Sheets stacked 9.1 mm high form the iron core of a small outer-rotor motor. All positions are from the motor's axis.

Requirements:
- Fits a fixed post of 17 mm diameter with one flat 7.9 mm off axis, which takes 0.85 N m.
- Twenty magnets, each 15° wide, turn round it, with inner faces at 25.9 mm radius and about 1 T in the gap; 210 rpm.
- Carries 18 coils of 56 turns, 0.39 mm over the enamel, wound in place from outside, with a 0.125 mm film lining each slot.
- Three M2 screw tips end 0.2 mm short of the stack, at 12.9 mm radius and 90, 216 and 336° from the flat. Allow for a long screw.
- The wheel is weight-limited.
- 50,000 stacks a year.

At 210 rpm ten pole pairs give only 35 Hz, so 0.35 mm electrical steel is thin enough. Twenty-six sheets make 9.1 mm. More than a million sheets a year call for a progressive die, and self-bonding varnish holds the stack without rivets.

The outside is 51 mm, leaving a 0.4 mm gap. A magnet's inner face is 6.8 mm wide, so at 1 T a tooth squarely under it would gather 6.8 T mm, which is 2.1 T in a width of 3.2 mm. The steel saturates first: near 1.9 T the tooth carries 6.1 T mm, and the gap field falls to about 0.9 T, which any torque sum must use. The ring behind the slots carries half of that and is at least 1.9 mm wide. Slot mouths of 1.8 mm let the wire through easily, while the widened tips collect flux.

Inside the ring little flux flows, so six windows save weight. They are turned so that one lies over each screw tip. The spokes between them are at least 1.3 mm wide. The bore follows the post and its flat with 0.03 mm for adhesive.

CAD program (build123d, mm):

```python
"""Stator lamination."""

import math
from build123d import *

SLOTS = 18
SLOT_PITCH = 360 / SLOTS
STATOR_R = 25.5
SHEET_T = 0.35
TOOTH_WIDTH, SHOE_X, SLOT_FLOOR_R, SLOT_MOUTH = 3.2, 24.2, 16.4, 1.8
SLOT_CORNER, SHOE_CORNER = 0.5, 0.3
WINDOWS, WINDOW_CORNER, WINDOW_CLOCK = 6, 0.8, 30  # a window lies over the tip of each board screw
WINDOW = [(9.7, 26), (9.7, 0), (9.7, -26), (14.6, -27), (14.6, -9), (14.6, 9), (14.6, 27)]  # radius and angle
BOND = 0.03
POST_D, POST_FLAT = 17, 7.9


def polar(r, degrees):
    return r * math.cos(math.radians(degrees)), r * math.sin(math.radians(degrees))


def corners(sketch, *points):
    """The sketch's vertices that lie at these points."""
    return [v for v in sketch.vertices() if any(math.dist((v.X, v.Y), p) < 1e-4 for p in points)]


def slot_outline(tooth, floor):
    """One slot about +x, between teeth of that width, as corners with their radii."""
    c, s = polar(1, SLOT_PITCH / 2)
    shoe_half = (SHOE_X * s - SLOT_MOUTH / 2) / c
    side = [(floor, (floor * s - tooth / 2) / c, SLOT_CORNER), (SHOE_X * c + tooth / 2 * s, SHOE_X * s - tooth / 2 * c, SHOE_CORNER),
            (SHOE_X * c + shoe_half * s, SLOT_MOUTH / 2, SHOE_CORNER), (STATOR_R + 0.5, SLOT_MOUTH / 2, SHOE_CORNER)]
    return [(x, -y, r) for x, y, r in side] + side[::-1]


def slots(tooth, floor):
    with BuildSketch() as slot:
        Polygon(*[(x, y) for x, y, r in slot_outline(tooth, floor)], align=None)
        for x, y, r in slot_outline(tooth, floor):
            fillet(corners(slot, (x, y)), r)
    with BuildSketch() as all_slots:
        with PolarLocations(0, SLOTS, SLOT_PITCH / 2):
            add(slot.sketch)
    return all_slots.sketch


gaps = slots(TOOTH_WIDTH, SLOT_FLOOR_R)
with BuildPart() as sheet:
    with BuildSketch():
        Circle(STATOR_R)
    extrude(amount=SHEET_T)
    extrude(gaps, SHEET_T, mode=Mode.SUBTRACT)
    with BuildSketch() as windows:
        with PolarLocations(0, WINDOWS, WINDOW_CLOCK):
            Polygon(*[polar(r, a) for r, a in WINDOW], align=None)
        fillet(windows.vertices(), WINDOW_CORNER)
    extrude(amount=SHEET_T, mode=Mode.SUBTRACT)
    with BuildSketch():  # the flat keys it to the post
        Circle(POST_D / 2 + BOND)
        with Locations((POST_FLAT + BOND, 0)):
            Rectangle(POST_D, POST_D, align=(Align.MIN, Align.CENTER), mode=Mode.SUBTRACT)
    extrude(amount=SHEET_T, mode=Mode.SUBTRACT)

result = sheet.part
```
